- Joins a surgical robot's force sensor to its exchangeable tools.
- Tool side: ISO 9409-1-50-4-M6, that is 63 mm outside, a 31.5 mm centring bore, four M6 on 50 mm, and a 6 mm dowel hole on the same circle. The tool's spigot is 3 mm long.
- Sensor side: a 14 mm centring bore 3.5 mm deep, six M4 threads on 22 mm, and a 6 mm dowel that stands out 5 mm at a radius of 25 mm, midway between two of the threads.
- Sensor face to tool face: 15 mm at most, since length costs payload.
- Loads: 160 N in any direction, and up to 54 N m of twist.
- Splashes and disinfectant.
- 60 a year.

Two centring features on one axis make this a turned part. 6061-T6 is light, which matters at the end of an arm. Left bare, it pits under disinfectants with chlorine, so the flange is anodised, 10 µm thick and sealed. That adds about 5 µm to each face, so bores, spigot and slot are cut to have their size after it.

The disc is 63 x 12.55 mm. The M6 holes need 8.5 mm of thread; with run-out and drill point they end at 12.0 mm, so they stay blind. The 31.5 mm bore is 8 mm deep and also takes the heads of the six M4 screws, on a floor of 4.55 mm. The heads are 4 mm high, which leaves 4 mm for the tool's 3 mm spigot.

On the back, a 13.96 mm spigot, 3 mm long, centres the flange in the sensor. The sensor's dowel enters a slot 7 mm long radially and 6.04 mm wide. It stops rotation without fighting the spigot over the centre. If the dowel took all 54 N m, it would carry 2.2 kN, or 72 MPa on 6 x 5 mm, which this alloy bears.

CAD program (CadQuery, mm):

```python
"""Tool flange."""

import math
import cadquery as cq

PITCH = {2.5: 0.45, 3: 0.5, 4: 0.7, 5: 0.8, 6: 1.0, 8: 1.25, 10: 1.5, 12: 1.75, 24: 1.5}  # M24 is the fine thread
CLEARANCE = {2.5: 2.9, 3: 3.4, 4: 4.5, 5: 5.5, 6: 6.6, 8: 9, 10: 11}
DRILL_POINT = 118
SLIP = 0.04
LEAD_IN = 0.5
SENSOR_SEAT, SENSOR_PILOT_D, SENSOR_TOOL_PCD, SENSOR_DOWEL_R = 3, 14, 22, 25  # a pilot and a dowel on each of its faces
SENSOR_SLOT, SENSOR_SLOT_DEPTH = (7, 6 + SLIP), 6  # the pilot centres the sensor, and the dowel clocks it in a radial slot
FLANGE_D, FLANGE_PCD, FLANGE_BORE, FLANGE_T = 63, 50, 31.5, 12.55  # ISO 9409-1-50-4-M6


def drill_shape(d, depth, tap=0, thread=0):
    point = d / 2 / math.tan(math.radians(DRILL_POINT / 2))
    corners = [(0, 0), (0, -depth - point), (d / 2, -depth)]
    if tap:
        corners += [(d / 2, -thread), (tap / 2, -thread), (tap / 2, 0)]
    else:
        corners += [(d / 2, 0)]
    return cq.Workplane("XZ").polyline(corners).close().revolve(360, (0, 0, 0), (0, 1, 0)).val()


# All sizes are those after anodising, 0.01 thick and sealed
pilot, tip = (SENSOR_PILOT_D - SLIP) / 2, -FLANGE_T - SENSOR_SEAT
flange = (
    cq.Workplane("XZ")
    .polyline([
        (0, tip),
        (pilot - LEAD_IN, tip),
        (pilot, tip + LEAD_IN),
        (pilot, -FLANGE_T),
        (FLANGE_D / 2 - LEAD_IN, -FLANGE_T),
        (FLANGE_D / 2, -FLANGE_T + LEAD_IN),
        (FLANGE_D / 2, -LEAD_IN),
        (FLANGE_D / 2 - LEAD_IN, 0),
        (FLANGE_BORE / 2 + LEAD_IN, 0),
        (FLANGE_BORE / 2, -LEAD_IN),
        (FLANGE_BORE / 2, -8),
        (0, -8),
    ])
    .close()
    .revolve(360, (0, 0, 0), (0, 1, 0))
)

tapped = drill_shape(6 - PITCH[6], 8.5 + 2 * PITCH[6], 6, 8.5)
tapped_holes = (
    cq.Workplane("XY")
    .polarArray(FLANGE_PCD / 2, 45, 360, 4)
    .eachpoint(lambda loc: tapped.moved(loc), True)
)
reamed_hole = cq.Workplane(obj=drill_shape(6, 7)).translate((0, FLANGE_PCD / 2, 0))
clear_holes = (
    cq.Workplane("XY", origin=(0, 0, -8))
    .polarArray(SENSOR_TOOL_PCD / 2, 30, 360, 6)
    .circle(CLEARANCE[4] / 2)
    .extrude(-(FLANGE_T - 8 + 0.5))
)
slot = (
    cq.Workplane("XY", origin=(0, 0, -FLANGE_T))
    .center(SENSOR_DOWEL_R, 0)
    .slot2D(*SENSOR_SLOT)
    .extrude(SENSOR_SLOT_DEPTH)
)

result = flange.cut(tapped_holes).cut(reamed_hole).cut(clear_holes).cut(slot)
```
